- Carries a propeller and its gear on a toy quadcopter.
- Datum: underside of the upper bush z 0; mm.
- Bushes, oiled bronze, bore 1.5, outside 3: z 0 to 2.5, held against upward push, and z -9.5 to -7.0, pressed in from above. The floor below is at z -10.05.
- Gear: bore 1.78, 3.2 long, pushed on from below, top face at z -0.7.
- Propeller: blind bore, 1.36 from z 3.9, then 1.28 from z 7.0 to 8.8; it pulls off by hand.
- Lift up to 0.32 N; torque up to 2.5 mN m; 15,500 rpm.
- Fingers changing a propeller may push it sideways with 20 N at z 7.4.
- Indoor air, no upkeep. Production: 400,000 a year.

The sideways push sets the material. At the propeller seat, 20 N x 3.5 mm on a diameter of 1.3 mm gives about 325 MPa, and the 1.45 mm journal sees much the same. Soft stainless wire could bend, so I use 420, hardened after forming.

At this volume the shaft is headed from wire, which upsets the collar without chips. The gear and propeller seats are knurled, and both journals are ground.

The 2.5 mm collar ends 0.15 mm under the upper bush. It carries the lift into it, at about 0.13 MPa, and also takes the pull when a propeller comes off. At rest the shaft's end stands on the floor, 0.15 mm down. The gear seat, 1.8 mm across, ends in a shoulder 0.3 mm above the lower bush, so that bush cannot work its way out. Diameters step down from the collar both ways, so every part slides on from its own end.

The model, in CadQuery:

```python
"""Rotor shaft."""

import cadquery as cq

LEAD_IN = 0.3
POD_WALL = 0.95
BEARING_BOSS_Z = -11.0
GEAR_TOP = -0.7
BUSH_L = 2.5
LOWER_BUSH_Z = -9.5
JOURNAL_D, COLLAR_D, GEAR_SEAT_D, PROP_SEAT_D, SHAFT_TOP, END_PLAY = 1.45, 2.5, 1.8, 1.3, 8.8, 0.3
PROP_HUB_Z = 3.9
SHAFT_END = BEARING_BOSS_Z + POD_WALL + END_PLAY / 2
SHOULDER_Z = LOWER_BUSH_Z + BUSH_L + END_PLAY


def shaft_profile():
    journal, collar, gear_seat, prop_seat = JOURNAL_D / 2, COLLAR_D / 2, GEAR_SEAT_D / 2, PROP_SEAT_D / 2
    return [(0, SHAFT_END), (journal - LEAD_IN, SHAFT_END), (journal, SHAFT_END + LEAD_IN), (journal, SHOULDER_Z), (gear_seat, SHOULDER_Z + LEAD_IN),
            (gear_seat, GEAR_TOP), (collar, GEAR_TOP), (collar, -END_PLAY / 2), (journal, -END_PLAY / 2), (journal, PROP_HUB_Z - LEAD_IN), (prop_seat, PROP_HUB_Z),
            (prop_seat, SHAFT_TOP - LEAD_IN), (prop_seat - LEAD_IN / 2, SHAFT_TOP), (0, SHAFT_TOP)]


def make_rotor_shaft():
    """Its collar carries the lift into the upper bush, and its shoulder keeps the lower bush in"""
    return cq.Workplane("XZ").polyline(shaft_profile()).close().revolve(360, (0, 0, 0), (0, 1, 0))


result = make_rotor_shaft()
```
